Splashes mustn't get in around a robot's control panel, which sits on a sloping steel cover. Please design the seal between them.

With the panel's centre as datum, the panel is 224 x 96 mm with 4 mm corners, 2 mm thick. The opening under it is 204 x 58 mm with 6 mm corners. Six M4 screws at x 0 and ±103, y ±41 pull the panel down onto the flat heads of threaded inserts. Those heads are 9 mm across and stand 1 mm above the cover, so they fix the gap. The panel comes off now and then for repairs, and the seal should stay on the cover. Quantity: 300 a year.

The gap is fixed at 1 mm, so a soft material must start thicker: 1.5 mm foam is squeezed by a third. The inserts' heads stop the screws from crushing it further.

It is a flat frame, die-cut from self-adhesive sheet in one piece, so there are no joints at the corners. The adhesive side goes on the cover and holds it there when the panel comes off.

Outside it follows the panel, 224 x 96 mm. Inside it is 204 x 66 mm, which leaves bands 10 mm wide at the ends and 15 mm above and below. Six 10 mm holes clear the inserts' heads by 0.5 mm all round; foam caught on a head would hold the panel up. At least 2 mm of foam remains outside each hole, and 3 mm between the upper and lower holes and the opening.

The part in CadQuery (millimetres):

```python
"""Panel gasket."""

import cadquery as cq

RIVET_NUTS = {4: (6, 9, 4, 11), 5: (7, 10, 4.5, 14.5)}  # closed ends: hole, head, and the depths between which the thread lies when set
GASKET_T = 1.5
PANEL = (224, 96)
PANEL_R = 4
PANEL_GASKET_INSIDE = (204, 66)
PANEL_OPENING_R = 6
PANEL_SCREWS = [(x * 103, y * 41) for x in (-1, 0, 1) for y in (-1, 1)]  # the middle pair keeps the gasket squeezed

opening = (
    cq.Workplane("XY")
    .rect(*PANEL_GASKET_INSIDE)
    .extrude(GASKET_T)
    .edges("|Z")
    .fillet(PANEL_OPENING_R)
)

gasket = (
    cq.Workplane("XY")
    .rect(*PANEL)
    .extrude(GASKET_T)
    .edges("|Z")
    .fillet(PANEL_R)
    .cut(opening)
    .faces(">Z")
    .workplane(origin=(0, 0, 0))
    .pushPoints(PANEL_SCREWS)
    .hole(RIVET_NUTS[4][1] + 2 * 0.5)
)

result = gasket
```
